- Brings three 220 V phases, 24 V for a brake and protective earth through the top wall of a servo motor, sealed to IP67. The cable plugs in from above, one way only, and its plug is held by two 1.6 mm thread-forming screws at x ±11.6, y 0.
- Datum: the housing's flat top and the socket's centre; x across the motor, y toward its front.
- Phase blades at x -3.7, 0 and 3.7, y 3.2, reaching 8.4 mm down into forks. These are 2.6 mm wide along y and 0.5 mm thick, and stand from 5.6 to 10.9 mm below the datum; a leg 1 mm high runs forward from the bottom of each. Brake blades at x 1.5 and 4.5, y -2.9, reaching 6 mm down. All stand 7.3 mm up.
- Earth blade, 1 x 0.6 mm, fitted beforehand on the housing at x -1.8, y -2.6, standing 8.1 mm up. Below a height of 2.5 mm it widens to a foot of 5.6 mm along y. Its screw head, 6 mm across, lies at x -5.8, y -2.6, up to 2.7 mm high.
- Openings in the housing: 12.7 x 5.9 at (0, 3.2) and 6.7 x 8 at (3, -0.6).
- Four M2 threads at 23.2 x 13.2.
- Phases need 4 mm of air to the housing. At most 16 mm above the datum.
- Up to 95 °C. 20,000 a year.

One moulding has to seal, insulate and guide five blades, so it is injected round the contacts in flame-retardant PBT with 30 % glass.

The air gap to the housing decides the underside. A hood reaches 12.5 mm down through the front opening and gives each phase its own cell, with walls of 0.8 mm, so that the way from a fork to the metal leads round the hood's end. A slot in front of each cell lets the fork's leg in.

A hollow 2.9 mm deep beside the hood takes the earth screw's head with 0.2 mm to spare. The earth blade comes up through a 2 mm hole, which widens to a small well for sealant.

The gasket groove runs inside the four screws, with large corner radii to pass them. Above the 1.5 mm floor stands a shroud of 15.2 x 11.6 mm, ending at 8.7 mm, higher than every blade. A thin wall parts off one corner of its mouth and keys the plug. Two blind holes take the plug's screws.

The part in build123d (millimetres):

```python
"""Power socket."""

from math import radians, tan
from build123d import *

FRAME = 60
CORD_GROOVE = 1.4
CORD_DEPTH = 0.8
POWER_BASE, POWER_BASE_H, POWER_BASE_R = (28, 18), 4.9, 2.5
POWER_SHROUD, POWER_H, SHROUD_R, SHROUD_WALL = (15.2, 11.6), 8.7, 1.8, 1.1
POWER_SCREWS, POWER_SEAT, POWER_NOTCH, POWER_HOLE = (23.2, 13.2), 2.9, 2.2, 2.4
POWER_DIVIDER, DIVIDER_T, PLUG_HOLE, PLUG_HOLE_DEPTH = (-1.85, 1), 1, 1.4, 3.4
POWER_ROOM, POWER_ROOM_R, POWER_ROOM_H, POWER_FLOOR = (19, 11.6), 4.8, 2.9, 1.5
POWER_GASKET, POWER_GASKET_R = (22.2, 14.8), 6.4  # middle line
PLASTIC_DRAFT = 1
PHASE_PITCH, PHASE_ROW, BRAKE_PITCH, BRAKE_X, BRAKE_ROW = 3.7, 3.2, 3, 3, -2.9
PHASE_PINS = [(k * PHASE_PITCH, PHASE_ROW) for k in (1, 0, -1)]  # U, V, W
BRAKE_PINS = [(BRAKE_X + side * BRAKE_PITCH / 2, BRAKE_ROW) for side in (1, -1)]
BLADE_W, BLADE_T, BLADE_TOP = 1, 0.6, 7.3
FORK_H = 5.3
FORK_BASE = 1
FORK_ENTRY = 2.8
PHASE_FORK_Y, BRAKE_FORK_Y = 19.6, 22  # heights of their legs over the axis
PHASE_TAIL, BRAKE_TAIL = (y - FORK_BASE / 2 + FORK_H - FORK_ENTRY - FRAME / 2 for y in (PHASE_FORK_Y, BRAKE_FORK_Y))
POWER_BLADE = (BLADE_W, BLADE_T, BLADE_TOP - PHASE_TAIL, 1.6, POWER_ROOM_H + 0.2 - PHASE_TAIL)
BRAKE_BLADE = (BLADE_W, BLADE_T, BLADE_TOP - BRAKE_TAIL, 1.8, POWER_ROOM_H + 0.2 - BRAKE_TAIL)
HOOD_L, HOOD_WALL, HOOD_DRAFT, CELL_L, CELL_R, LEG_SLOT = 12.5, 0.8, 0.5, 3.5, 0.5, (1.8, 3)
HOOD = (3 * PHASE_PITCH + HOOD_WALL, CELL_L + 2 * HOOD_WALL)  # at its tip
EARTH_AT = (-5.8, -2.6)
EARTH_THREAD = 3.5
EARTH_FOOT = 3.1
EARTH_PLAY = 0.2
EARTH_PIN = (EARTH_AT[0] + EARTH_FOOT + 1.5 * BLADE_T, EARTH_AT[1])
EARTH_HOLE, EARTH_WELL, EARTH_WELL_DEPTH = 2, 3.2, 0.7  # in the socket's floor, filled with sealant
METRIC = {1.6: (0.35, 3, 1.5, 1.8), 2: (0.4, 3.8, 1.5, 2.2), 2.5: (0.45, 4.5, 2, 2.9), 3: (0.5, 5.5, 2.5, 3.4), 3.5: (0.6, 6, 3.4, 3.7), 5: (0.8, 8.5, 4, 5.5)}
LOW = (Align.CENTER, Align.CENTER, Align.MIN)
HIGH = (Align.CENTER, Align.CENTER, Align.MAX)


def slope(depth, angle):
    return depth * tan(radians(angle))


def half_section(*points, rounded=(), radius=0):
    """An (r, z) outline to revolve about Z; the corners listed in rounded get the radius."""
    with BuildSketch(Plane.XZ) as section:
        Polygon(*points, align=None)
        if rounded:
            fillet([v for v in section.vertices() if any(abs(v.X - points[k][0]) + abs(v.Y - points[k][1]) < 1e-6 for k in rounded)], radius)
    return section.sketch


def cornered(points):
    """A flat outline from (x, y, corner radius) points."""
    with BuildSketch() as outline:
        Polygon(*[p[:2] for p in points], align=None)
        for radius in sorted({p[2] for p in points}):
            fillet([v for v in outline.vertices() if any(p[2] == radius and abs(v.X - p[0]) + abs(v.Y - p[1]) < 1e-6 for p in points)], radius)
    return outline.sketch


def gasket_groove(size, radius):
    with BuildSketch() as frame:
        RectangleRounded(size[0] + CORD_GROOVE, size[1] + CORD_GROOVE, radius + CORD_GROOVE / 2)
        RectangleRounded(size[0] - CORD_GROOVE, size[1] - CORD_GROOVE, radius - CORD_GROOVE / 2, mode=Mode.SUBTRACT)
    return frame.sketch


def blade_corners(blade):
    """A contact, flat: tail, a shoulder that the plastic grips, and a blade with a lead-in."""
    w, _, length, tail_w, tail_l = blade
    tail, grip = tail_w / 2, tail_w / 2 + 0.2
    side = [(tail, 0, tail_w / 4), (tail, tail_l, 0.05), (grip, tail_l + 0.2, 0.15), (grip, tail_l + 0.8, 0.15), (w / 2, tail_l + 1, 0.05), (w / 2, length - 0.6, 0.3), (w / 2 - 0.1, length, 0.15)]
    return side + [(-x, y, r) for x, y, r in reversed(side)]


def contact(blade):
    with BuildPart() as piece:
        extrude(cornered(blade_corners(blade)), blade[1])
    return piece.part


def make_power_contact():
    return contact(POWER_BLADE)


def make_brake_contact():
    return contact(BRAKE_BLADE)


def contact_places(pins, blade, tail, turn=0):
    """Upright in the socket, with the blade's width along X until it is turned."""
    return [Pos(x, y, tail) * Rot(0, 0, turn) * Location(Plane.XZ.offset(-blade[1] / 2)) for x, y in pins]


POWER_CONTACTS = contact_places(PHASE_PINS, POWER_BLADE, PHASE_TAIL)
BRAKE_CONTACTS = contact_places(BRAKE_PINS, BRAKE_BLADE, BRAKE_TAIL)


def earth_well():
    """The way of the earth blade through the socket's floor."""
    hole, well, top = EARTH_HOLE / 2, EARTH_WELL / 2, POWER_ROOM_H + POWER_FLOOR
    with BuildPart() as way:
        revolve(half_section((0, POWER_ROOM_H), (hole, POWER_ROOM_H), (hole, top - EARTH_WELL_DEPTH), (well, top), (0, top)), Axis.Z)
    return way.part


def socket_room():
    """The hollow under the socket, beside and behind the hood, for the earth screw and the brake's blades."""
    with BuildPart() as room:
        with BuildSketch():
            RectangleRounded(*POWER_ROOM, POWER_ROOM_R)
            with Locations((0, PHASE_ROW)):
                Rectangle(*POWER_ROOM, align=(Align.CENTER, Align.MIN), mode=Mode.SUBTRACT)
        extrude(amount=POWER_ROOM_H, taper=PLASTIC_DRAFT)
        with Locations(EARTH_AT):
            head = METRIC[EARTH_THREAD][1] / 2 + EARTH_PLAY
            Cone(head, head - slope(POWER_ROOM_H, PLASTIC_DRAFT), POWER_ROOM_H, align=LOW)
    return room.part


def hood_cells():
    """A cell round each phase's tail, with a slot in front for its fork's leg."""
    length = HOOD_L + POWER_ROOM_H
    with BuildPart() as cell:
        for z, lean in ((-HOOD_L, 0), (POWER_ROOM_H, slope(length, HOOD_DRAFT))):
            with BuildSketch(Plane.XY.offset(z)):
                RectangleRounded(PHASE_PITCH - HOOD_WALL - 2 * lean, CELL_L - 2 * lean, CELL_R - lean)
        loft(ruled=True)
        with BuildSketch(Plane.XY.offset(-HOOD_L)):
            Rectangle(LEG_SLOT[0], CELL_L, align=(Align.CENTER, Align.MIN))
        extrude(amount=LEG_SLOT[1], taper=PLASTIC_DRAFT)
    with BuildPart() as cells:
        with Locations(*PHASE_PINS):
            add(cell.part)
    return cells.part


def power_socket_body():
    """The moulding, before the contacts take their room in it."""
    floor, inside = POWER_ROOM_H + POWER_FLOOR, (POWER_SHROUD[0] - 2 * SHROUD_WALL, POWER_SHROUD[1] - 2 * SHROUD_WALL)
    lean = slope(HOOD_L + POWER_ROOM_H, HOOD_DRAFT)
    with BuildPart() as socket:
        with BuildSketch():
            RectangleRounded(*POWER_BASE, POWER_BASE_R)
        extrude(amount=POWER_BASE_H, taper=PLASTIC_DRAFT)
        with BuildSketch(Plane.XY.offset(POWER_BASE_H)):
            RectangleRounded(*POWER_SHROUD, SHROUD_R)
        extrude(amount=POWER_H - POWER_BASE_H, taper=PLASTIC_DRAFT)
        with BuildSketch(Plane.XY.offset(POWER_SEAT)):
            with GridLocations(POWER_SCREWS[0] + 2 * POWER_NOTCH, POWER_SCREWS[1] + 2 * POWER_NOTCH, 2, 2):
                RectangleRounded(4 * POWER_NOTCH, 4 * POWER_NOTCH, POWER_NOTCH)
        extrude(amount=POWER_BASE_H, mode=Mode.SUBTRACT)
        with BuildSketch(Plane.XY.offset(POWER_H)):
            RectangleRounded(*inside, SHROUD_R - SHROUD_WALL)
            with Locations(tuple(v - DIVIDER_T / 2 for v in POWER_DIVIDER)):  # it walls off one corner, and so keys the plug
                Rectangle(inside[0], DIVIDER_T, align=Align.MIN, mode=Mode.SUBTRACT)
                Rectangle(DIVIDER_T, inside[1], align=Align.MIN, mode=Mode.SUBTRACT)
        extrude(amount=floor - POWER_H, taper=PLASTIC_DRAFT, mode=Mode.SUBTRACT)
        add(socket_room(), mode=Mode.SUBTRACT)
        with BuildSketch(Plane.XY.offset(POWER_ROOM_H)):
            with Locations((0, PHASE_ROW)):
                RectangleRounded(HOOD[0] + 2 * lean, HOOD[1] + 2 * lean, CELL_R + HOOD_WALL + lean)
        extrude(amount=-HOOD_L - POWER_ROOM_H, taper=HOOD_DRAFT)
        chamfer(socket.edges().group_by(Axis.Z)[0], 0.3)
        add(hood_cells(), mode=Mode.SUBTRACT)
        with Locations(EARTH_PIN):
            add(earth_well(), mode=Mode.SUBTRACT)
        extrude(gasket_groove(POWER_GASKET, POWER_GASKET_R), CORD_DEPTH, mode=Mode.SUBTRACT)
        with GridLocations(*POWER_SCREWS, 2, 2):
            Hole(POWER_HOLE / 2)
        with Locations((0, 0, POWER_BASE_H)), GridLocations(POWER_SCREWS[0], 0, 2, 1):
            Cylinder(PLUG_HOLE / 2, PLUG_HOLE_DEPTH, align=HIGH, mode=Mode.SUBTRACT)  # for the 1.6 mm thread-forming screws of the power cable's plug
    return socket.part


with BuildPart() as socket:
    add(power_socket_body())
    with Locations(*POWER_CONTACTS):
        add(make_power_contact(), mode=Mode.SUBTRACT)
    with Locations(*BRAKE_CONTACTS):
        add(make_brake_contact(), mode=Mode.SUBTRACT)

result = socket.part
```
